- Covers the rod gripper of an underground drill against falling stones, and keeps hands out.
- Datum: the gripper's middle, x along the rod, y across, z = 0 at the top of two upright steel cheeks, each 20 thick, at x = -135 and 101.
- Each cheek is flat on top to y = ±64, then falls at 45° to y = ±100. It has M8 threads at y = ±40.
- A turning chuck, 174 across, reaches under the cover from x = 124. Its top is 27 below z = 0.
- Between the cheeks stands the gripper: a block to x = ±73 and y = ±100, its top 44 below z = 0, with a round cap on each side, 138 across, which reaches y = ±123 and has its top 45 below. Two 8 mm pipes come in from +y at x = -113 and -101, 87 and 114 below.
- The crew oils the gripper through a closable opening at x = -86, y = -47.
- Load: a man's weight, 1 kN, between the cheeks.
- Removed often. 80 a year.

Two cheeks carry the cover, so it only has to span between them. I laser-cut it from 3 mm S235 sheet and bend both eaves down by 45°, to lie along the cheeks' flanks.

The flat top is 130 wide. The eaves drop 43 and end at y = ±108, beyond the cheeks, so that water drips clear. They also stiffen the sheet: as a beam, 1 kN in the middle of a 236 span gives it only about 14 MPa. The flat top bears more, as it bends between folds and cheeks: about 120 MPa under a heel 60 across. That is half of S235's yield point, so no ribs are needed.

The length is 290. One end is flush with the first cheek; the other reaches 34 past the second, over the chuck's front.

Eaves alone keep hands out only from above. Below them both sides would stand open beside the gripper's block, 52 wide at the first cheek and 18 at the second, and fingers would reach the turning rod. So each eave has a flap at both ends, from x = ±75 outward, bent down at y = ±108 and reaching to z = -205, 5 above the screws of the gripper's base. An 8 mm hole at each flap's inner edge keeps the bend from tearing the eave. The flap at the pipes has one slot for both, from x = -119 to -95 and open below, as they stand only 12 apart. Its top is stepped at x = -107 and lies 3 above each pipe, at z = -80 and -107. Fingers would pass so wide a slot and reach the rod, some 80 behind it, so I ask the first cheek's designer for a 3 mm plate that closes it from inside; the rod mustn't turn before it is on. The plate is welded to that cheek, flush with its edge at y = 100, and runs to x = -90. It reaches from z = -205 up to 3 below each pipe, z = -94 and -121, with its step at x = -107 too. It stays on the gripper when the cover is lifted off.

Four 9 mm holes take M8 screws into the cheeks, and the cover lifts off without touching the gripper. A fifth is the oiling hole, which a screw and nut close. A loose nut would turn along when the screw is undone from above, or drop into the gripper. So it is an M8 weld nut, welded under the hole before painting; the oil runs in through its 6.6 bore.

CAD program (build123d, mm):

```python
"""Gripper hood. Its section lies in x, across the rod, and y, which points up; z runs along the rod. y = 0 is the hood's top face, 3 above the tops of the cheeks."""

from build123d import *

GRIP_L = 290
CHEEK_XS = (-135, 101)
HOOD_SCREWS = [(x, y) for x in CHEEK_XS for y in (-40, 40)]
HOOD_PLUG = (-86, -47)  # it closes the hole for the oil can, and screws into a weld nut under the sheet
HOOD_LINE = [(108, -43), (65, 0), (-65, 0), (-108, -43)]
FLAP_X, FLAP_LOW = 75, -208  # from there outward, each eave is bent down into a flap, which closes the gap between block and cheek
FLAP_LINE = [(108, FLAP_LOW), *HOOD_LINE, (-108, FLAP_LOW)]
RELIEF_D = 8  # holes at the flaps' inner edges keep the bends from tearing the eaves
PIPE_SLOT = [(-83, -119), (-83, -107), (-110, -107), (-110, -95), (FLAP_LOW - 1, -95), (FLAP_LOW - 1, -119)]  # in y and z; a plate on the first cheek must close it below the pipes
SHEET = 3
CLEAR = {3: 3.4, 5: 5.5, 6: 6.6, 8: 9, 10: 11, 12: 13.5, 16: 17.5, 20: 22}
DOWN = (Align.CENTER, Align.CENTER, Align.MAX)


def facing(at, way):
    """A place whose z points out of the work."""
    return Plane(at, z_dir=way).location


def outline(points, plane=Plane.XY):
    """A polygon; a third number at a corner is its radius."""
    with BuildSketch() as sketch:
        Polygon(*(p[:2] for p in points), align=None)
        for p in points:
            if len(p) > 2:
                fillet(sketch.vertices().sort_by_distance((*p[:2], 0))[0], p[2])
    return plane * sketch.sketch


def strip(line, t, r):
    """Section of a bent sheet, which lies to the left of the line; r is the inside radius."""
    points = [Vector(p) for p in line]
    ways = [(b - a).normalized() for a, b in zip(points, points[1:])]
    near, far = [], []
    for p, a, b in zip(points, [ways[0], *ways], [*ways, ways[-1]]):
        q, turn = p + Vector(-a.Y - b.Y, a.X + b.X) * (t / (1 + a.dot(b))), a.cross(b).Z
        radii = [(), ()] if abs(turn) < 1e-9 else [(r + t,), (r,)] if turn > 0 else [(r,), (r + t,)]
        near.append((p.X, p.Y, *radii[0]))
        far.append((q.X, q.Y, *radii[1]))
    return outline(near + far[::-1])


def holes(d, places, depth=None):
    """Through holes along z at (x, y) points, or holes of that depth into the work at places."""
    with Locations(*places):
        Cylinder(d / 2, depth or 4000, align=DOWN if depth else Align.CENTER, mode=Mode.SUBTRACT)


with BuildPart() as hood:
    extrude(strip(HOOD_LINE, SHEET, SHEET), FLAP_X, both=True)
    for start in (-GRIP_L / 2, FLAP_X):
        extrude(Plane.XY.offset(start) * strip(FLAP_LINE, SHEET, SHEET), GRIP_L / 2 - FLAP_X, dir=(0, 0, 1))
    holes(RELIEF_D, [facing((s * 108, -43, end * FLAP_X), (s, 0.4, 0)) for s in (-1, 1) for end in (-1, 1)], 2 * SHEET)
    extrude(outline(PIPE_SLOT, Plane.YZ.offset(108)), 2 * SHEET, both=True, mode=Mode.SUBTRACT)
    holes(CLEAR[8], [facing((y, 0, x), (0, 1, 0)) for x, y in (*HOOD_SCREWS, HOOD_PLUG)], SHEET)

result = hood.part
```
